A pallet wrapper steers by a wheel that runs along the load. Your part is the arm that carries this wheel out from the steering unit.

Datum: the first of two M10 threads in the steering unit's flat underside; the second is 100 mm further out along the arm. The arm hangs below this face. An 18 mm spacer sleeve, 27 long, comes with each bolt.

At the far end sits a clamp block, 50 wide and 30 high. Its near face is 674 mm out and its middle 35 mm above the datum face. It has a tongue 43.4 x 23.6, 40 long, pointing back, with an M8 thread from below 22 mm from that face. The wheel's rod stands 699 mm out.

The arm passes a slot in the skirt, up to 351 mm out, open from 40 below to 18 above the datum.

Worst load: 440 N sideways at the wheel, 170 mm below the block. Indoors, 300 a year.

The side push bends the arm sideways and, since the wheel hangs below, twists it too. A closed section suits both, so I take rectangular tube 50 x 30 x 3 in S235, lying on its broad side. Its inside of 44 x 24 accepts the block's tongue with 0.2 to 0.3 mm of play a side, so the tube's inner weld seam is filed flush over the last 45 mm.

At the outer bolt the moment is 440 N x 0.6 m = 264 N·m. With a section modulus of 5.2 cm³ that is 51 MPa.

The arm has to stay low through the skirt's slot and still end 50 mm higher than it starts. It therefore runs 369 mm straight, bends up 16°, runs 140, bends back 16° and ends with 118 straight. Both bends have a 150 mm radius, five times the tube's height, and lie in one plane but go opposite ways, so the tube is turned over by 180° between them.

The bolt holes are 11 in the upper wall and 18.2 in the lower. The sleeves pass in from below and keep the bolts from crushing the tube. They are welded to the lower wall and ground flush, since a bolt's head is smaller than the 18.2 hole and would otherwise hold only the upper wall. Holes are drilled in a jig after bending.

CAD program (CadQuery, mm):

```python
"""Feeler arm. x runs outward and z up; the origin is the middle of the tube's near end, 30 before the first M10 thread and 15 below the datum face."""

import math
import cadquery as cq

CLEAR = {3: 3.4, 4: 4.5, 5: 5.5, 6: 6.6, 8: 9, 10: 11, 12: 13.5, 16: 17.5}
ARM_W, ARM_H, ARM_T, ARM_R = 50, 30, 3, 5
ARM_CRANK, ARM_BEND_R = 16, 150
ARM_BOLTS, ARM_SLEEVE = (30, 130), (CLEAR[10], 18, ARM_H - ARM_T)
TONGUE_SCREW = 22

bend = (
    ARM_BEND_R * math.sin(math.radians(ARM_CRANK)),
    ARM_BEND_R * (1 - math.cos(math.radians(ARM_CRANK))),
)
ARM_LINE = (
    cq.Workplane("XZ")
    .hLine(369)
    .tangentArcPoint(bend, relative=True)
    .polarLine(140, ARM_CRANK)
    .tangentArcPoint(bend, relative=True)
    .hLine(118)
    .wire()
    .val()
)


def bar(w, h, r):
    """A solid bar with rounded corners along the arm's centre line."""
    section = cq.Sketch().rect(w, h).vertices().fillet(r)
    return cq.Workplane("YZ").placeSketch(section).sweep(ARM_LINE)


def underside(x, z):
    """A workplane that faces down, with its local x outward."""
    return cq.Workplane(cq.Plane(origin=(x, 0, z), xDir=(1, 0, 0), normal=(0, 0, -1)))


end = ARM_LINE.endPoint()

arm = (
    bar(ARM_W, ARM_H, ARM_R)
    .cut(bar(ARM_W - 2 * ARM_T, ARM_H - 2 * ARM_T, ARM_R - ARM_T))
    .copyWorkplane(underside(0, -ARM_H / 2))
    .pushPoints([(u, 0) for u in ARM_BOLTS])
    .cboreHole(CLEAR[10], ARM_SLEEVE[1] + 0.2, 2 * ARM_T)
    .copyWorkplane(underside(end.x, end.z - ARM_H / 2))
    .pushPoints([(-TONGUE_SCREW, 0)])
    .hole(CLEAR[8], 2 * ARM_T)
)

result = arm
```
